Stator iron for a six-pole, three-phase servomotor: 48 N m at peak, up to 3,000 rpm, so the field alternates at up to 150 Hz. The finished stack is 150 mm long.

All sizes are from the shaft axis. Outside, the stack is shrunk into an aluminium housing bored 130 H6, whose wall is only 3 mm thick in places; nominal interference is to be 0.2 mm. Inside runs a rotor of 76.6 mm diameter, and the gap between them should be 0.7 mm.

The winding has nine full-pitch coils, each spanning 60°, with one coil side to a slot. The wire is 0.95 mm, three in hand, and is drawn in through the slot mouths. Each pole carries about 4.35 mWb. We build 3,000 motors a year.

At 150 Hz the iron must be thin and insulated, so I use 0.5 mm M400-50A, 300 sheets to a stack. That is 900,000 a year, which pays for a progressive die.

Nine coils have 18 sides, hence 18 slots. The bore is 78 mm for the 0.7 mm gap. The rim is 130.2 mm, held to ± 0.055, because more interference would strain the thin housing.

Slots reach from 40.5 to 55.5 mm radius. The 9.6 mm of iron behind them carries half a pole's flux: 2.18 mWb / (9.6 × 150 mm²) = 1.5 T. The teeth are 7.2 mm wide with parallel sides, so the flux density stays even along them.

Slot bottoms are round, which suits a folded liner and avoids sharp corners on the punch. The mouths are 2.8 mm wide: the wires pass a few at a time, and the tooth tips still hold a closing strip.

The part in build123d (millimetres):

```python
"""Stator lamination."""

import math
from build123d import *

HOUSING_BORE = 130
SHEET_T = 0.5
STATOR_D, STATOR_BORE = HOUSING_BORE + 0.2, 78  # a shrink fit, with retaining compound so that it still holds when the housing is hot
SLOTS, TOOTH_W = 18, 7.2
SLOT_MOUTH, SLOT_TOP_R, SLOT_BOTTOM_R = 2.8, 40.5, 55.5
SLOT_HALF = math.radians(180 / SLOTS)
SLOT_CENTRE = (SLOT_BOTTOM_R + TOOTH_W / 2) / (1 + math.sin(SLOT_HALF))
SLOT_R = SLOT_BOTTOM_R - SLOT_CENTRE


def slot_side(x, inset=0):
    """Half the width at x of the slot that lies along +x; the teeth have parallel sides."""
    return x * math.tan(SLOT_HALF) - (TOOTH_W / 2 + inset) / math.cos(SLOT_HALF)


def slot_shape(top, inset, z=0):
    touch = SLOT_CENTRE - (SLOT_R - inset) * math.sin(SLOT_HALF)
    with BuildSketch() as slot:
        with BuildLine():
            Polyline((touch, slot_side(touch, inset)), (top, slot_side(top, inset)), (top, -slot_side(top, inset)), (touch, -slot_side(touch, inset)))
            ThreePointArc((touch, -slot_side(touch, inset)), (SLOT_BOTTOM_R - inset, 0), (touch, slot_side(touch, inset)))
        make_face()
    return Plane.XY.offset(z) * slot.sketch


with BuildPart() as sheet:
    with BuildSketch():
        Circle(STATOR_D / 2)
        Circle(STATOR_BORE / 2, mode=Mode.SUBTRACT)
        with PolarLocations(0, SLOTS):
            add(slot_shape(SLOT_TOP_R, 0), mode=Mode.SUBTRACT)
        with PolarLocations(SLOT_TOP_R - 1, SLOTS):
            Rectangle(4, SLOT_MOUTH, mode=Mode.SUBTRACT)
    extrude(amount=SHEET_T)

result = sheet.part
```
